- Braces the shelf under which a robot's 15 kg laser scanning head hangs, and holds the clamp of its hose.
- Datum: the tool flange's centre; x ahead, z up. The part stands on the middle plane.
- Behind it is an upright plate with its front at x 12. It has 6.6 mm holes at z 0, −80 and −130.
- Under it is the shelf, with its top at z −166 and screw holes for M6 at x 80 and 210.
- The clamp's bracket lies on its left side, with M6 screws at (178.5, −91) and (196, −104).
- The hose collar, 64 mm across at most, passes above. Its axis runs through (176, 34) and falls 37 degrees ahead.
- An optical unit starts at x 276.
- About 20 kg in all; 400 a year.

A shelf held only at the plate's foot would nod under the head each time the robot stops. An upright web between shelf and plate ties the two into a stiff corner.

It is a single piece of 12 mm 6061-T6, cut by laser and tapped in a jig. All its joints are threads in the part itself. The edges take M6, 15 mm deep: three at the rear and two below. In 12 mm of plate they leave 3 mm of metal on either side, so thinner stock would be doubtful.

The web runs 238 mm along the shelf and 196 mm up the plate. The upper edge slopes down ahead, nearly parallel to the hose, and stays about 50 mm clear of its collar. The front end keeps 48 mm of height, which leaves metal over the foremost shelf screw. The two clamp threads go right through, about 18 mm inside the sloping edge.

CAD program (build123d, mm):

```python
"""Gusset, drawn lying flat: x ahead and y up from the tool flange's centre; z runs through the thickness, from the left face at 0 to the right face at 12."""

from math import radians, sqrt, tan
from typing import NamedTuple
from build123d import *

X, Y, Z = Vector(1, 0, 0), Vector(0, 1, 0), Vector(0, 0, 1)
PITCH = {3: 0.5, 4: 0.7, 5: 0.8, 6: 1, 8: 1.25, 10: 1.5, 12: 1.75, 16: 2, 20: 2.5}  # ISO 261 coarse
CLEAR = {3: 3.4, 4: 4.5, 5: 5.5, 6: 6.6, 8: 9, 10: 11, 12: 13.5, 16: 17.5, 20: 22}  # ISO 273 medium


def facing(origin, normal, across=None):
    """The plane through origin that looks along normal."""
    return Plane(origin, x_dir=across or (X if abs(normal.X) < 1e-6 else Y), z_dir=normal)


def grid(xs, ys):
    return tuple((x, y) for x in xs for y in ys)


def spun(outline, on=Plane.XY, blend=0):
    """The solid that a closed outline of (radius, z) sweeps about the plane's normal; blend rounds its corners."""
    with BuildPart() as solid:
        with BuildSketch(Plane.XZ) as section:
            Polygon(*outline, align=None)
            if blend:
                fillet([v for v in section.vertices() if v.X > 1e-6], blend)
        revolve(axis=Axis.Z)
    return on * solid.part.solid()


class Holes(NamedTuple):
    """Holes into a face. kind: drill, ream, tap (blind) or nut (tapped through). head: a counterbore's diameter and depth. fine: a fine thread's pitch.
    runout: how many pitches the drill goes past the thread."""
    on: Plane
    at: tuple
    d: float
    depth: float
    kind: str = "drill"
    head: tuple = ()
    fine: float = 0
    runout: float = 3

    @property
    def pitch(self):
        return self.fine or PITCH[self.d]

    @property
    def pilot(self):
        """Diameter and depth of the hole that is drilled first."""
        if self.kind in ("tap", "nut"):
            return self.d - self.pitch, self.depth + self.runout * self.pitch
        return (self.d - 0.3, self.depth + 1.5) if self.kind == "ream" else (self.d, self.depth)

    def places(self, lift=0):
        return [self.on.location * Pos(x, y, lift) for x, y in self.at]

    def solids(self):
        sizes = [*([self.head] if self.head else []), (self.d, self.depth), *([self.pilot] if self.kind in ("tap", "ream") else [])]
        outline, top = [(0, 0)], 0
        for d, depth in sizes:
            outline += [(d / 2, top), (d / 2, -depth)]
            top = -depth
        hole = spun([*outline, (0, top)] if self.depth else [(0, 0), (self.d / 2, 0), (0, -0.3 * self.d)])
        return [place * hole for place in self.places()]


class Strip(NamedTuple):
    """Sheet that is bent about y. run: flat lengths and (angle, inner radius) in turn; a negative angle folds down. Holes (s, y, d) and cuts lie in the flat."""
    t: float
    width: float
    run: tuple
    holes: tuple = ()
    cuts: tuple = ()

    def stages(self):
        """For each flat or bend: where it begins in the flat, its length there, its place, its angle and inner radius."""
        s, place = 0, Location()
        for part in self.run:
            angle, radius = part if isinstance(part, tuple) else (0, 0)
            length = radians(abs(angle)) * (radius + self.k(radius) * self.t) if angle else part
            yield s, length, place, angle, radius
            s, place = s + length, place * self.advance(length, angle, radius)

    def k(self, radius):
        return 0.38 if radius <= self.t else 0.43 if radius <= 3 * self.t else 0.5

    def centre(self, angle, radius):
        """How far the axis of a bend lies above the underside."""
        return radius + self.t if angle >= 0 else -radius

    def advance(self, length, angle, radius):
        lift = self.centre(angle, radius)
        return Pos(0, 0, lift) * Rot(0, -angle, 0) * Pos(0, 0, -lift) if radius else Pos(length, 0, 0)

    @property
    def length(self):
        return sum(stage[1] for stage in self.stages())

    def at(self, s):
        """The place on the outer face, that far along the flat."""
        start, length, place, angle, radius = [stage for stage in self.stages() if stage[0] <= max(s, 0)][-1]
        return place * self.advance(s - start, angle * (s - start) / length, radius)

    def drilled(self, s, ys, d, kind="drill"):
        """Holes that are drilled after bending."""
        return Holes(Plane(self.at(s) * Rot(0, 180, 0)), grid([0], ys), d, self.t + 0.5, kind)


CENTRE = ((0, 0),)


def tapped(origin, normal, d, depth, kind="tap"):
    """One threaded hole."""
    return Holes(Plane(origin, z_dir=normal), CENTRE, d, depth, kind)


def machine(*features):
    """Cuts the features from the part that is being built."""
    add([solid for feature in features for solid in feature.solids()], mode=Mode.SUBTRACT, clean=False)


BEND_R = 8
BRACKET_T = 12
SHELF_Z = -166
GUSSET = ((BRACKET_T, SHELF_Z), (250, SHELF_Z), (250, -118), (32, 30), (BRACKET_T, 30))
GUSSET_SCREW_XS = (80, 210)
GUSSET_SCREW_ZS = (-130, -80, 0)
GUSSET_HOLES = [*(tapped((x, SHELF_Z, BRACKET_T / 2), -Y, 6, 15) for x in GUSSET_SCREW_XS), *(tapped((BRACKET_T, z, BRACKET_T / 2), -X, 6, 15) for z in GUSSET_SCREW_ZS)]
HOSE_INLET = facing((176, 0, 34), Vector(-0.8, 0, 0.6))
CLAMP_FOOT, CLAMP_LEAN, CLAMP_FOOT_LENGTH, CLAMP_SCREW_ZS = 27, 45, 44, (-77, -99)  # its foot looks down to the left, where a bent bracket joins it to the gusset
CLAMP_FOOT_Z = (sum(CLAMP_SCREW_ZS) + CLAMP_FOOT_LENGTH) / 2
CLAMP_BRACKET_T, CLAMP_BRACKET_LEG, CLAMP_SCREW_IN = 5, 72, 11
CLAMP_BRACKET = Strip(CLAMP_BRACKET_T, CLAMP_FOOT_LENGTH, (CLAMP_BRACKET_LEG, (CLAMP_LEAN, BEND_R), 26))
CLAMP_SETBACK = (BEND_R + CLAMP_BRACKET_T) * tan(radians(CLAMP_LEAN / 2))
CLAMP_BRACKET_ON = HOSE_INLET.location * Plane((BRACKET_T / 2, CLAMP_FOOT * sqrt(2) - BRACKET_T / 2 + CLAMP_SETBACK + CLAMP_BRACKET_LEG, CLAMP_FOOT_Z), -Y, X).location
CLAMP_BRACKET_HOLES = [CLAMP_BRACKET.drilled(s, [CLAMP_FOOT_Z - z for z in CLAMP_SCREW_ZS], CLEAR[6])
                       for s in (CLAMP_SCREW_IN, CLAMP_BRACKET.length - CLAMP_BRACKET.run[-1] - CLAMP_SETBACK + CLAMP_FOOT - BRACKET_T / sqrt(2))]
GUSSET_CLAMP_HOLES = Holes(Plane.XY.offset(BRACKET_T), tuple((p.X, p.Z) for place in CLAMP_BRACKET_HOLES[0].places() for p in [(CLAMP_BRACKET_ON * place).position]), 6, BRACKET_T, "nut")


def plate(outline, t, *features):
    with BuildPart() as piece:
        extrude(outline, amount=t, dir=Z)
        if features:
            machine(*features)
    return piece.part


def cornered_outline(corners):
    with BuildSketch() as outline:
        Polygon(*corners, align=None)
        fillet(outline.vertices(), 3)
    return outline.sketch


result = plate(cornered_outline(GUSSET), BRACKET_T, *GUSSET_HOLES, GUSSET_CLAMP_HOLES)
```
